Between the arm forks of a drone's eight-sided hub, the wall is still open. Design the panel that closes one side and stiffens the hub against shear.

Datum: middle of the panel's outer face, at the floor's top surface; mm.

1. The floor and roof plates are 40 apart. Both reach 4 beyond the outer face.
2. The floor is 2 thick, with two round-ended slots of 17.8 x 1.5 overall, centred 35 either side of the middle and 0.6 behind the outer face.
3. At each end stands a flat vertical fork face, 40 high. It meets the outer plane 64.4 from the middle and runs back into the hub for 30, at 67.5° to the panel.
4. Each fork face has an 18 mm hole, centred 15 in from that corner and 20 up.
5. Vertical shear from either fork: up to 100 N.
6. Outdoors, with rain and rinsing.
7. 700 a year.

A thin web that must lie flat on two angled faces suits bent sheet. I use 1.2 mm 5052-H32, laser-cut and folded on the brake. This alloy takes the tight bend, with a 1.2 mm inside radius.

Each end turns back through 112.5°, so that a 20 mm flange lies along the fork face with 0.1 mm left for adhesive. The fork's hole takes part of the overlap, and about 430 mm² of flat bond remains. At 100 N that is 0.23 MPa, so no screws are needed.

Two tabs, 16 mm wide and 2 mm long, drop into the floor slots. They place the panel while the adhesive cures and pass shear into the floor.

The panel is 39.7 mm high. The 0.3 mm left at the top lets the roof seat on the forks and not on the panel. The roof's 4 mm overhang keeps falling rain off that gap, but not a rinsing jet, which would enter the hub through the 0.3 mm. So once the roof is screwed down, a 3 mm bead of neutral-cure silicone closes the gap from fork to fork, laid from outside in the corner under the overhang. Before the roof is lifted again, the bead is cut with a knife; a new one is laid afterwards.

CAD program (CadQuery, mm):

```python
"""Side panel. A shear web, bonded to the fork at each end and into the lower plate.

Drawn lying on its back: from the datum, y points up and z out of the hub.
"""

import math
import cadquery as cq

SKIN = 2
GAP = 40
PANEL_R, PANEL_T, PANEL_FLANGE, BOND = 209, 1.2, 20, 0.1
TAB_W, TAB_X, TAB_PLAY = 16, 35, 0.3
ARM_COUNT = 8
FORK_W = 41


def sin(a):
    return math.sin(math.radians(a))


def cos(a):
    return math.cos(math.radians(a))


def tan(a):
    return math.tan(math.radians(a))


PANEL_TURN = 90 + 180 / ARM_COUNT  # its flanges lie on the forks
PANEL_HALF = (PANEL_R * sin(180 / ARM_COUNT) - FORK_W / 2 - BOND) / cos(180 / ARM_COUNT)

along, inward = cq.Vector(cos(PANEL_TURN), -sin(PANEL_TURN)), cq.Vector(-sin(PANEL_TURN), -cos(PANEL_TURN))
outer, inner = cq.Vector(PANEL_HALF, 0), cq.Vector(PANEL_HALF - PANEL_T * tan(PANEL_TURN / 2), -PANEL_T)
right = [outer, outer + along * PANEL_FLANGE, outer + along * PANEL_FLANGE + inward * PANEL_T, inner]

panel = (
    cq.Workplane("XZ")
    .polyline([(-p.x, p.y) for p in right] + [(p.x, p.y) for p in right[::-1]])
    .close()
    .extrude(-(GAP - TAB_PLAY))  # a bead of silicone closes the gap under the roof
    .edges("|Y").edges(">>Z[-2]").fillet(PANEL_T)
    .edges("|Y").edges(">>Z").fillet(2 * PANEL_T)
)
tabs = (
    cq.Workplane("XY", origin=(0, -SKIN, -PANEL_T))
    .pushPoints([(-TAB_X, 0), (TAB_X, 0)])
    .box(TAB_W, SKIN, PANEL_T, centered=(True, False, False))
)

result = panel.union(tabs)
```
